Between the setting spindle of a thermostat and the leaf that it moves there must be something that passes on position but not voltage. Heights are from the spindle's tip.

- Spindle: brass, with a bore of 2.15 mm, 5.3 mm deep. A trim screw, M2, comes through the bore's floor; its end sits 4.8 mm inside the tip when adjusted, and is the part's seat.
- Leaf: at 230 V, with a raised point 0.6 mm wide, 6.2 mm beyond the tip.
- On the way the part passes a live arm through a window 6.4 mm wide.
- Push: up to about 5 N, always in compression.
- Accuracy: 0.007 mm of length is one kelvin of setting, over 0 to 60 °C air.
- It must slide freely in the bore when the trim screw is turned.
- 20,000 a year.

Length must hold while the air warms by 60 K, and that picks the material. An 11 mm pin of plain plastic, at 80 millionths per kelvin, would grow 0.053 mm and shift the setting by more than 7 K. Steatite, at about 8 millionths, grows 0.005 mm, less than 1 K. It insulates, and it doesn't creep under a steady push.

The form is a plain rod, 2 mm in diameter and 11 mm long, extruded, cut and fired. I give it no head or step, since fired ceramic is costly to machine. The 0.15 mm of play in the bore allows for the scatter of firing, and the trim screw takes up any error in length.

About 6.2 mm of pin stands between the spindle and the live leaf, and 2.2 mm of air remains on each side in the arm's window. On the 0.6 mm point, 5 N is about 18 MPa, which steatite bears easily in compression.

CAD program (CadQuery, mm):

```python
"""Push pin. Z = 0 is its end on the leaf, 6.2 mm beyond the spindle's tip; +Z runs into the bore."""

import cadquery as cq

PIN_D = 2
PIN_L = 11

result = cq.Workplane("XY").circle(PIN_D / 2).extrude(PIN_L)
```
